A coil that senses the tone on buried cables hangs at the end of a swinging boom on a seabed vehicle. The coil must come off for repair; this part connects it to the boom.

- The boom ends in a square tube, 60 × 60 mm, cut square.
- The coil's flat top has two M8 threads, 55 mm each side of the tube's axis, in the plane in which the boom swings.
- The coil weighs 11 kg and reaches 135 mm below its top.
- If it snags, its lower edge is dragged with up to 1.3 kN in that plane.
- Nothing magnetic may sit near the coil.
- The tube must fill with water and drain.
- Two needed a year, in sea water.

The coil rules out ordinary steel, so this is a plate of stainless steel 316, which is all but non-magnetic and can be welded to the tube's end.

It measures 80 × 150 × 8 mm. The length takes the two 9 mm holes out to 55 mm, 25 beyond the tube's wall, where a key reaches the screws. A snag puts 1.3 kN × 0.135 m = 176 Nm on the joint, or 1.6 kN on a screw 110 mm from the other. At the tube's wall that bends the plate with 1.6 × 25 = 40 Nm. On a section 80 mm wide and 8 thick the stress is 47 MPa.

A 20 mm hole in the middle lies inside the tube. The hole alone isn't enough, because the coil's flat top lies against the plate and shuts it: the tube would fill through its open upper end, and wouldn't drain while the coil is on. So a slot 12 mm wide, cut right through, leads from the hole to one of the long edges. The water runs out under the tube's wall, through an opening of 12 × 8 mm, and the weld stops at each side of the slot. The slot lies midway between the screws, 24 mm clear of the section that bends. The plate is laser-cut with its holes and slot.

The model, in CadQuery:

```python
"""Detector foot."""

import cadquery as cq

CLEAR = {3: 3.4, 4: 4.5, 5: 5.5, 6: 6.6, 8: 9, 10: 11, 12: 13.5, 16: 17.5, 24: 26}


foot = (
    cq.Workplane("XY")
    .box(80, 150, 8, centered=(True, True, False))
    .edges("|Z")
    .fillet(5)
    .faces(">Z")
    .workplane(origin=(0, 0, 8))
    .pushPoints([(0, -55), (0, 55)])
    .hole(CLEAR[8])
    .faces(">Z")
    .workplane(origin=(0, 0, 8))
    .hole(20)
)

# the coil shuts the hole, so this slot drains the tube under its wall
foot = foot.cut(cq.Workplane("XY").box(50, 12, 20).translate((-25, 0, 0)))

result = foot
```
